- Spacer between two plates in the head of a robot; three of them hang the tool's drive.
- The plates' facing surfaces are 56 mm apart.
- An M6 × 20 screw comes from each plate. The upper one reaches 11 mm past the plate's face, the lower one 14.5 mm.
- In a crash one spacer sees 3.7 kN along its axis and 0.9 kN across it, with both ends held square.
- The drive's axis must stay upright, so the three must match in length.
- Indoors, dry. 600 a year.

The screws fix the ends: M6 threads 16 deep, enough for the longer reach of 14.5. With their drill tips they leave 18 mm solid in the middle of 56.

The side load sets the diameter. With both ends held, 0.87 kN × 28 mm = 24 N m bends each end. At the threaded section of a 16 mm bar this gives 62 MPa, and the 3.7 kN pull adds 21 MPa. That suits 6061. The wide end faces also give the clamped joint its footing.

The bar is drawn to size, so the lathe only faces and taps it. Facing gives the three their equal length. There are no flats, since each pillar is held by hand while its screw is started.

CAD program (CadQuery, mm):

```python
"""Pillar."""

import cadquery as cq

UPPER_CROSS_Z = 55
PITCH = {3: 0.5, 4: 0.7, 5: 0.8, 6: 1, 8: 1.25, 10: 1.5, 12: 1.75, 16: 2}
TAP_DRILL = {3: 2.5, 4: 3.3, 5: 4.2, 6: 5, 8: 6.8, 10: 8.5, 12: 10.2}
PLATE_Z = 163
TOOL_DRIVE = dict(ratio=10, output=40, recess=20, circle=31.5, screw=5, holes=4, dowel=0, pilot=64, seat=20, flange=86, flange_t=4, ring=79, ring_screw=4,
                  body=70, length=78, frame=60, motor_pilot=50, motor_circle=70, motor_screw=5, motor_flange=7, shaft=14, shaft_l=30,
                  collar=40, stator=76, rotor=32, brake=0, encoder=24, encoder_d=56)
YOKE_BASE = 27
DRIVE_STUB_T = 5
TOOL_OUTPUT_Z = UPPER_CROSS_Z + YOKE_BASE + DRIVE_STUB_T
TOOL_PLATE_TOP = TOOL_OUTPUT_Z + TOOL_DRIVE["seat"]
PILLAR_D = 16
PILLAR_THREAD = 16
PILLAR_L = PLATE_Z - TOOL_PLATE_TOP


def drilled_depth(size, thread):
    return thread + 3 * PITCH[size]


def blind_threads(body, size, thread, ends):
    """Tapped blind holes that run into the body from the middle of each end face."""
    for end in ends:
        body = (
            body.faces(end)
            .workplane()
            .cboreHole(TAP_DRILL[size], size, thread, depth=drilled_depth(size, thread))
        )
    return body


pillar = cq.Workplane("XY").circle(PILLAR_D / 2).extrude(PILLAR_L)
pillar = blind_threads(pillar, 6, PILLAR_THREAD, [">Z", "<Z"])

result = pillar
```
